Two ring heaters, 310 mm in outside diameter and stacked in a round furnace casing of 399 mm bore, have only 30 mm of insulation of their own, and a second layer round them must hold the loss through the side wall to about 0.5 kW with the retort at 800 °C. It stands on a closed insulating ring, and from that face the heaters end at 320 mm, where a plug of 310 mm diameter continues to 350 mm and then widens to 398 mm; the joint between heaters and plug must stay covered. Each heater has an insulating spine at its back, 88 mm wide, that carries its leads almost to the casing, and together the spines fill the full 350 mm; heaters are replaced from above while this layer stays in place. Production is 60 furnaces a year.

Insulation is needed everywhere round the heaters except where their spines slide down. I saw the piece from a vacuum-formed cylinder of ceramic fibre board and mill one slot from end to end.

The cylinder is 398 mm outside and 311 mm inside, which leaves 0.5 mm all round at the casing and at the heaters. Its 43.5 mm wall brings the insulation to about 74 mm. With a conductivity of 0.15 W/mK and 700 °C across it, the heated length then loses 2π × 0.15 × 0.35 × 700 / ln(199/125) = 0.5 kW. The heaters' own 30 mm would pass about 1.1 kW.

At 350 mm tall it reaches 30 mm past the joint above the heaters, so no gap runs straight out to the casing. The slot is 89 mm wide, 0.5 mm clear on each side of a spine. It is open at the top, because otherwise the whole lining would have to come out with a heater.

CAD program (OpenSCAD, mm):

```openscad
// Backup lining. Its slot takes the modules' spines.

$fn = 360;

LINING_D = 398;
MODULE_D = 310;
ZONE_H = 175;
LINING_H = 2 * ZONE_H;
LINING_BORE = MODULE_D + 1;
SPINE_W = 88;
SPINE_PLAY = 1;

module ring(outside, bore) {
    difference() {
        circle(d = outside);
        circle(d = bore);
    }
}

module lining() {
    slot_w = SPINE_W + SPINE_PLAY;

    linear_extrude(LINING_H)
        difference() {
            ring(LINING_D, LINING_BORE);
            translate([-slot_w / 2, 0])
                square([slot_w, LINING_D]);
        }
}

lining();
```
